Design the 30-tooth driving pulley for an HTD 5M belt, 9 mm wide, on a 750 W servo motor that turns the base of a robot arm. From the motor's mounting face, the plate that holds it reaches to 8 mm, the belt runs from 19 to 28 mm, and the shaft ends at 35 mm. The shaft is 19 mm in diameter, with a 6 mm key whose top lies 12 mm from the axis, between 6 and 33 mm. Heads of the motor's screws stand on the plate from a radius of 40 mm outward. The driven pulley guides the belt's edge on the side away from the motor plate. Peak torque is 7.2 Nm and top speed 5,070 rpm, reversing constantly. The space is closed and dry; 400 pulleys a year.

Constant reversing means that the key must carry the torque and a screw must keep it from rattling. The keyway is 6 mm wide and runs the full 20.5 mm length. The key's side then bears about 7.2 / 0.0095 = 760 N on some 50 mm², or 15 MPa, which 6061-T6 takes easily.

The 8 mm hub faces the motor and starts 0.5 mm above the plate, which puts the teeth in line with the belt. It is 38 mm in diameter and has two M4 set screws: one presses on the key, the other on the shaft a quarter turn away. Thirty teeth give a tip diameter of 46.61 mm. The one flange, 52 mm across, is on the plate's side and stays well inside the screw heads. The driven pulley guards the other edge.

It is turned from bar, its grooves are milled, and it is anodised against belt wear.

The model, in build123d:

```python
"""Motor pulley 1. Its hub's end is at z = 0, 8.5 mm from the motor's mounting face, and z runs away from the motor."""

from collections import namedtuple
from math import acos, atan2, cos, degrees, pi, radians, sin
from build123d import *

LEAD_IN = 0.5
Ring = namedtuple("Ring", "bore od width")
WASHERS = {"Washer M4": Ring(4.3, 9, 0.8), "Washer M6": Ring(6.4, 12, 1.6), "Washer M8": Ring(8.4, 16, 1.6),
           "Wide washer M4": Ring(4.3, 12, 1), "Wide washer M5": Ring(5.3, 15, 1.2), "Wide washer M6": Ring(6.4, 18, 1.6), "Sealing washer M4": Ring(4.1, 7.2, 1)}
Motor = namedtuple("Motor", "frame corner stator brake brake_d encoder encoder_d pilot pcd holes screw shaft shaft_l key key_top cord")
MOTOR_750 = Motor(80, 104, 58, 36, 76, 24, 60, 70, 90, 4, 6, 19, 35, 6, 12, 90)
Belt = namedtuple("Belt", "pitch width back pitch_line groove_r groove_h tip_r face flange_t rim")
HTD_5M = Belt(5, 9, 1.7, 0.57, 1.65, 2.15, 0.5, 11, 1.5, 2.5)
Pulley = namedtuple("Pulley", "belt teeth bore key key_top screw hub_d hub_l screw_l recess", defaults=[0, 0, 0, 0])
MOTOR_PULLEY_1 = Pulley(HTD_5M, 30, MOTOR_750.shaft, MOTOR_750.key, MOTOR_750.key_top, 4, 38, 8, 6)


def polar(r, angle, centre=(0, 0)):
    return centre[0] + r * cos(radians(angle)), centre[1] + r * sin(radians(angle))


def block(x, y, z):
    return Solid.make_box(x[1] - x[0], y[1] - y[0], z[1] - z[0], Plane((x[0], y[0], z[0])))


def machine(cuts):
    for cut in cuts:
        add(cut.solids, mode=Mode.SUBTRACT)


def teeth_z(pulley):
    return pulley.hub_l + pulley.belt.flange_t


def pulley_l(pulley):
    return teeth_z(pulley) + pulley.belt.face


def lathe_piece(profile, cuts=()):
    outside, bore = profile
    with BuildPart() as part:
        with BuildSketch(Plane.XZ):
            Polygon(*[(d / 2, z) for d, z in outside + bore[::-1]], align=None)
        revolve(axis=Axis.Z)
        machine(cuts)
    return part.part


def shaft(*steps, c=LEAD_IN):
    """Steps (diameter, end) as corners, each proud edge broken by c; a negative c gives a bore."""
    out, z = [], 0
    for k, (d, end) in enumerate(steps):
        before, after = (0 <= j < len(steps) and (steps[j][0] - d) * c > 0 for j in (k - 1, k + 1))
        out += [(d, z)] if before else [(d - 2 * c, z), (d, z + abs(c))]
        out += [(d, end)] if after else [(d, end - abs(c)), (d - 2 * c, end)]
        z = end
    return out


def bore(*steps, c=LEAD_IN):
    return shaft(*steps, c=-c)


def tip_d(pulley):
    return round(pulley.teeth * pulley.belt.pitch / pi - 2 * pulley.belt.pitch_line, 2)


def flange_d(pulley):
    return round(tip_d(pulley) + 2 * pulley.belt.rim)


def groove_centres(pulley):
    """An HTD groove on the x axis is a round bottom between two tip radii: their centres."""
    belt, tip = pulley.belt, tip_d(pulley) / 2
    bottom, crest = tip - belt.groove_h + belt.groove_r, tip - belt.tip_r + 0.02
    angle = degrees(acos((bottom ** 2 + crest ** 2 - (belt.groove_r + belt.tip_r) ** 2) / (2 * bottom * crest)))
    return (bottom, 0), polar(crest, angle)


def groove_face(pulley):
    belt, (bottom, crest) = pulley.belt, groove_centres(pulley)
    out, back = degrees(atan2(crest[1], crest[0])), degrees(atan2(-crest[1], bottom[0] - crest[0]))
    flank = [polar(belt.tip_r, angle, crest) for angle in (out, (out + back) / 2, back)]
    other, mouth = [(x, -y) for x, y in flank], (tip_d(pulley) / 2 + 1, 0)
    return Face(Wire([Edge.make_three_point_arc(*flank), Edge.make_three_point_arc(flank[2], (bottom[0] - belt.groove_r, 0), other[2]),
                      Edge.make_three_point_arc(*other[::-1]), Edge.make_line(other[0], mouth), Edge.make_line(mouth, flank[0])]))


def pulley_profile(pulley):
    hub = [(pulley.hub_d, pulley.hub_l)] if pulley.hub_l else []
    recess = [(WASHERS[f"Wide washer M{pulley.screw}"].od + 2, pulley.recess)] if pulley.recess else []
    outside = shaft(*hub, (flange_d(pulley), teeth_z(pulley)), (tip_d(pulley), pulley_l(pulley)), c=0.3)
    return outside, bore(*recess, (pulley.bore, pulley_l(pulley)), c=0.3)


pulley = MOTOR_PULLEY_1

with BuildPart() as part:
    add(lathe_piece(pulley_profile(pulley)))
    with BuildSketch(Plane.XY.offset(teeth_z(pulley))):
        with PolarLocations(0, pulley.teeth):
            add(groove_face(pulley))
    extrude(amount=pulley.belt.face, dir=(0, 0, 1), mode=Mode.SUBTRACT)
    if pulley.key:
        add(block((0, pulley.key_top + 0.3), (-pulley.key / 2, pulley.key / 2), (0, pulley_l(pulley))), mode=Mode.SUBTRACT)
    for angle in (0, 90) if pulley.hub_l else ():
        with Locations(Rot(0, 0, angle) * Pos(0, 0, pulley.hub_l / 2) * Rot(0, 90, 0)):
            Cylinder(pulley.screw / 2, pulley.hub_d, align=(Align.CENTER, Align.CENTER, Align.MIN), mode=Mode.SUBTRACT)

result = part.part
```
